Tray that lowers a vacuum nozzle's brush by 6.1 mm. Datum: front edge, centreline, gliding plane (heights upward); brush raised.
- Strips 3 mm wide in steel backs: front one at y 7.5, 256 long, back 5 high; two more along x ±134.3 and y 102.3, backs 10 high. The backs' top edges lie 18.9 up.
- Four acetal noses, radius 2.5, 2.8 thick, at x ±67.4 and ±92.6, swing on a 32 mm radius about y 51.5, 48.4 up, from 32° rearward to upright. They press it down and must stay there under 100 N on the brush.
- Springs Ø12.5 at x ±114.3, y 52 lift it; their lower ends are 5 up, fitted length 15.6.
- Ø7.4 posts pass through there and at (±80, 19.5), (±80, 83.5), (±120, 21), (±109, 83.5).
- A neck and its supports fill x ±52, y 15 to 94.
- Ribs outside the strips take the drag.
- 300,000 a year.

The swing alone lowers the tray by 32 × (1 − cos 32°) = 4.9 mm. The other 1.2 mm must come from the tray's own surface, so each nose runs on a raised bead. It climbs at 15°, then at 4° where the brush lifts the head, to a crest 2.4 mm before the end. On the 7° flank beyond, load drives the nose onward, so the brush stays down.

Galvanised steel, 0.6 mm thick, is stiff and gives the noses a hard track. It is blanked, drawn, then trimmed and pierced. A groove round the rim holds the strips, stiffens the sheet and gives the ribs flat walls to bear on. Seven tabs, 7 mm wide, fold over the strip backs and hold them without glue.

Cups 5 mm deep seat the springs. Holes of 9.4 mm and four side windows clear the posts, and a window 106 × 81 mm the neck.

CAD program (FreeCAD, mm):

```python
"""Carrier, drawn upside down: y runs rearward from the front edge, z from the gliding plane toward the floor, so a height in the brief is -z here."""

from math import cos, radians, sin, tan
import FreeCAD as App
import Part
from FreeCAD import Vector

sole_t = 0.5
mouth_y = 39.5
channel_z = -6
inner_screw, outer_screw = (43.8, mouth_y, -7), (114.3, 52, -2.9)
strip_x = 134.3
front_y = 7.5
rear_y = 102.3
strip_w = 3
back_h = 5
rear_back_h = 10
strip_path = [(strip_x, front_y, 5), (strip_x, 98.5, 8), (112, rear_y, 40)]
strip_path += [(-x, y, r) for x, y, r in reversed(strip_path)]
front_notches, rear_notches, tab_w, lug_x, lug_w = [29 * k for k in range(-3, 4)], [22, 104], 7, 84, 10.5
carrier_t, carrier_z, groove_z, flange_z, cup_h, window_x, boss_hole = 0.6, -15.6, -18.9, -8.3, 5, 53, 9.4
back_z = groove_z + back_h
rear_back_z = groove_z + rear_back_h
stroke, swing, lobe_l, nose_r = 6.1, 32, 32, 2.5
track_z, track_w, ramp_y, crest_y = carrier_z - carrier_t - 2.6, 13.8, 16, 2.4
steep_ramp, easy_ramp, flank = 15, 4, 7
pedal_x, pedal_y, pedal_z = 80, 51.5, track_z - nose_r - lobe_l * cos(radians(swing))
pedal_w = 28
lobe_t = 2.8
lobe_x = (pedal_w - lobe_t) / 2
plate_z = channel_z - sole_t
rear_screw = (inner_screw[0], 83.5, plate_z)
posts = [(pedal_x, 2 * pedal_y - rear_screw[1], -39.5), (pedal_x, rear_screw[1], -39.5), (120, 21, -25.5), (109, rear_screw[1], -31.5)]  # x, y, floor of the bore
sides = (1, -1)


def outline(points, origin=Vector(0, 0, 0), across=Vector(1, 0, 0), up=Vector(0, 1, 0), closed=True):
    """A path through corners (u, v) or (u, v, radius), u running across and v up from the origin."""
    corners = [origin + across * p[0] + up * p[1] for p in points]
    edges = []
    for i, corner in enumerate(corners):
        r = sum(points[i][2:])
        back, ahead = [(p - corner).normalize() for p in (corners[i - 1], corners[(i + 1) % len(corners)])]
        half = back.getAngle(ahead) / 2
        start, end = [corner + way * (r / tan(half)) for way in (back, ahead)]
        if i:
            edges.append(Part.makeLine(last, start))
        else:
            first = start
        if r:
            middle = corner + (back + ahead).normalize() * (r / sin(half) - r)
            edges.append(Part.Arc(start, middle, end).toShape())
        last = end
    if closed:
        edges.append(Part.makeLine(last, first))
    return Part.Wire(edges)


def oblong(u0, u1, v0, v1, r):
    """Corners of a rounded rectangle."""
    return [(u0, v0, r), (u1, v0, r), (u1, v1, r), (u0, v1, r)]


def dish(rim, floor):
    """The solid between two rounded rectangles whose corners share their axes."""
    faces = [Part.Face(rim), Part.Face(floor)]
    for a, b in zip(rim.Edges, floor.Edges):
        (a0, a1), (b0, b1) = [[e.valueAt(p) for p in e.ParameterRange] for e in (a, b)]
        if isinstance(a.Curve, Part.Circle):
            faces.append(Part.makeLine(a0, b0).revolve(a.Curve.Center, a.Curve.Axis, 90))
        else:
            faces.append(Part.Face(Part.makePolygon([a0, a1, b1, b0, a0])))
    return Part.Solid(Part.Shell(faces))


def column(x, y, w, d, z=-25):
    """A block centred on (x, y), from z to the gliding plane."""
    return Part.makeBox(w, d, -z, Vector(x - w / 2, y - d / 2, z))


def sheet_section(points, origin, across):
    """The carrier's thickness about a middle line through corners (u, z, radius)."""
    return outline(points, origin, across, Vector(0, 0, 1), closed=False).makeOffset2D(carrier_t / 2)


def track(inset):
    """The top of the carrier's beads in side view: a steep ramp while the sole still carries the head, an easy one while the brush lifts it, a crest, and the flank that keeps the lobe set."""
    crest_z = pedal_z + lobe_l + nose_r / cos(radians(flank)) - crest_y * tan(radians(flank)) - stroke
    rise, steep, easy = track_z - crest_z, tan(radians(steep_ramp)), tan(radians(easy_ramp))
    run = (rise - easy * (ramp_y - crest_y)) / (steep - easy)
    hump = [(crest_y - rise / tan(radians(flank)), track_z, 10), (crest_y, crest_z, 6), (ramp_y - run, track_z - run * steep, 10), (ramp_y, track_z, 4)]
    side = outline(
        [(-60, 0), (-60, track_z), *hump, (60, track_z), (60, 0)],
        Vector(-200, pedal_y, 0), Vector(0, 1, 0), Vector(0, 0, 1),
    )
    if inset:
        side = side.makeOffset2D(-inset, 2)
    return Part.Face(side).extrude(Vector(400, 0, 0))


def face_of_plate(t):
    """All that lies deeper than t under the plate's upper face, with its spring cups and beads."""
    z = carrier_z - t

    grow = t * tan(radians(45 - 42 / 2))
    rim, floor = [
        outline(oblong(-track_w / 2 - g, track_w / 2 + g, 14 - g, 96 + g, 6 + g), Vector(0, 0, h))
        for g, h in ((grow, z), (grow - cup_h * tan(radians(42)), z - cup_h))
    ]
    bead = dish(rim, floor).common(track(carrier_t - t))
    # the rim of the track, without the lines that cross it
    bead = bead.makeFillet(1.2 + t, [
        e for e in bead.Edges
        if e.BoundBox.ZMax < z - 2 and (abs(e.CenterOfMass.x) > 1 or not 20 < e.CenterOfMass.y < 90)
    ])

    under = Part.Face(outline(strip_path, Vector(0, 0, -25)).makeOffset2D(-4, 2)).extrude(Vector(0, 0, z + 25))
    for s in sides:
        r = 13 + t * tan(radians(45 - 48 / 2))
        cup = Part.makeCone(
            r, r - cup_h * tan(radians(48)), cup_h,
            Vector(s * outer_screw[0], outer_screw[1], z), Vector(0, 0, -1),
        )
        cup = cup.makeFillet(1.2 + t, [e for e in cup.Edges if e.BoundBox.ZMax < z - 2])
        under = under.cut(cup)
        for k in sides:
            under = under.cut(bead.translated(Vector(s * pedal_x + k * lobe_x, 0, 0)))
    top = max(under.Faces, key=lambda f: f.CenterOfMass.z)
    mouths = [e for w in top.Wires if not w.isSame(top.OuterWire) for e in w.Edges]
    return under.makeFillet(1.8 - t, mouths)


def carrier_sheet():
    """The carrier as drawn, before it is trimmed and pierced: a groove round a plate with two spring cups and four beads."""
    u, top, low = (strip_w + carrier_t) / 2, carrier_z - carrier_t / 2, groove_z - carrier_t / 2
    section = sheet_section(
        [(-4.5, top), (-u, top, 1.2), (-u, low, 1), (u, low, 1), (u, back_z - 1, 2), (u + 2.7, flange_z, 1.2), (u + 5, flange_z)],
        Vector(strip_x, 50, 0), Vector(1, 0, 0),
    )
    groove = outline(strip_path).makePipeShell([section], True, False)
    return face_of_plate(0).cut(face_of_plate(carrier_t)).fuse(groove)


def carrier_windows():
    """Corners of what is punched out of the carrier's plate."""
    r = boss_hole / 2
    return [oblong(-window_x, window_x, 14, 95, 3),
            *(oblong(s * 104, s * 129, y0, y1, 5) for s in sides for y0, y1 in ((14, 36), (68, 93))),
            *(oblong(s * x - r, s * x + r, y - r, y + r, r - 0.2) for s in sides for x, y, _ in (outer_screw, *posts[:2]))]


def tabs():
    """For each tab: its place, its way out along y, the top of the back that it is folded over, and where it ends across the groove."""
    return [*((x, front_y, -1, back_z, -1.3) for x in front_notches[::3]),
            *((s * x, rear_y, 1, rear_back_z, -0.5) for s in sides for x in rear_notches)]


edge = strip_w / 2 + carrier_t + 0.15
u = (strip_w + carrier_t) / 2

# trimmed outline: a flat rear flange with two lugs, and gaps for the rear tabs
blank = Part.Face(outline(strip_path, Vector(0, 0, -25)).makeOffset2D(edge, 2)).extrude(Vector(0, 0, 25))
blank = blank.fuse(column(0, rear_y + 5.2 / 2, 2 * 112, 5.2))
for s in sides:
    blank = blank.fuse(column(s * lug_x, rear_y + 5.8 / 2, lug_w, 5.8))
for s in sides:
    for x in rear_notches:
        blank = blank.cut(column(s * x, rear_y + (edge + 6) / 2, tab_w + 2 * 1.2, 6 - edge))
for window in carrier_windows():
    blank = blank.cut(Part.Face(outline(window, Vector(0, 0, -25))).extrude(Vector(0, 0, 25)))

carrier = carrier_sheet().common(blank)

# the groove's outer wall gives way to the folded tabs
for x, y, out, _, _ in tabs():
    carrier = carrier.cut(column(x, y + out * 3 / 2, tab_w, 3, back_z - 1.5))
for x, y, out, top, end in tabs():
    section = sheet_section(
        [(u, back_z - 1.9), (u, top + carrier_t / 2, 0.9), (end, top + carrier_t / 2)],
        Vector(x - tab_w / 2, y, 0), Vector(0, out, 0),
    )
    carrier = carrier.fuse(Part.Face(section).extrude(Vector(tab_w, 0, 0)))

result = carrier.removeSplitter()
Part.show(result)
```
